Design the outer ring of a miniature outrunner's rotor. It holds the magnets and closes their magnetic circuit. Heights are from its lower rim.

- Twelve neodymium arc magnets, alternating in polarity, are glued inside from height 0.4 to 6.4. Their outer faces lie on a 9.16 mm circle, and each spans 20°.
- A cap with a 9.58 mm rim, 1.6 mm deep, is glued in from above. Its top is flush at height 8, and it needs a stop.
- The motor's fixed foot lies 0.9 mm below the rim.
- Free speed is 57,000 rpm. The magnets weigh 0.68 g together.
- It works in dry halls and is handled with bare fingers.
- Yearly need: 12,000.

The ring must conduct flux from each magnet to the next, which rules out aluminium. Free-cutting steel does this and turns quickly. It would rust under fingers, so it is nickel plated.

The bore is 9.2 mm, leaving 0.02 mm for glue behind each magnet. The outside is 10.3 mm, for a wall of 0.55 mm. At 57,000 rpm the steel's own hoop stress is about 7 MPa and the magnets add about 5 MPa, so flux sets the wall and not strength.

At the top the bore opens to 9.6 mm for the cap. The resulting step at height 6.4 is the cap's stop. Only 0.35 mm of wall remains there, which is why the cap is glued and not pressed. Both seats and the outside are turned in one chucking, so that the rotor starts close to balance. A low ridge, 10.7 mm across, runs round the lower edge.

The model, in FreeCAD:

```python
"""Rotor sleeve."""

import math

import FreeCAD as App
import Part
from FreeCAD import Vector

LEAD_IN = 0.1
CAN_D = 10.3
CAN_BORE = 9.2
CAN_H = 8
RIDGE_D, RIDGE_H, RIDGE_UNDER, RIDGE_R, CAN_EDGE = 10.7, 0.9, 0.45, 0.4, 0.1
CAP_D, CAP_T = 9.6, 0.8
SKIRT_H = 0.8


def ridge_point(z, angle):
    """Point on a ridge rounding centred at height z."""
    return Vector(RIDGE_D / 2 - RIDGE_R + RIDGE_R * math.cos(angle), 0, z + RIDGE_R * math.sin(angle))


# Ridge roundings, tangent to the ridge's flat and its two slopes
under_angle = math.atan2((RIDGE_D - CAN_D) / 2, RIDGE_UNDER)
top_angle = math.radians(45)
under_z = RIDGE_UNDER + RIDGE_R * math.tan(under_angle / 2)
top_z = RIDGE_H - RIDGE_R * math.tan(top_angle / 2)

under_start = ridge_point(under_z, -under_angle)
under_end = ridge_point(under_z, 0)
top_start = ridge_point(top_z, 0)
top_end = ridge_point(top_z, top_angle)

under_arc = Part.Arc(under_start, ridge_point(under_z, -under_angle / 2), under_end).toShape()
flat = Part.LineSegment(under_end, top_start).toShape()
top_arc = Part.Arc(top_start, ridge_point(top_z, top_angle / 2), top_end).toShape()

outline = Part.makePolygon([
    top_end,
    Vector(CAN_D / 2, 0, RIDGE_H + (RIDGE_D - CAN_D) / 2),
    Vector(CAN_D / 2, 0, CAN_H - CAN_EDGE),
    Vector(CAN_D / 2 - CAN_EDGE, 0, CAN_H),
    Vector(CAP_D / 2 + LEAD_IN, 0, CAN_H),
    Vector(CAP_D / 2, 0, CAN_H - LEAD_IN),
    Vector(CAP_D / 2, 0, CAN_H - CAP_T - SKIRT_H),
    Vector(CAN_BORE / 2, 0, CAN_H - CAP_T - SKIRT_H),
    Vector(CAN_BORE / 2, 0, 0),
    Vector(CAN_D / 2, 0, 0),
    under_start,
])

section = Part.Face(Part.Wire([under_arc, flat, top_arc] + outline.Edges))
sleeve = section.revolve(Vector(0, 0, 0), Vector(0, 0, 1), 360)

result = sleeve
Part.show(result)
```
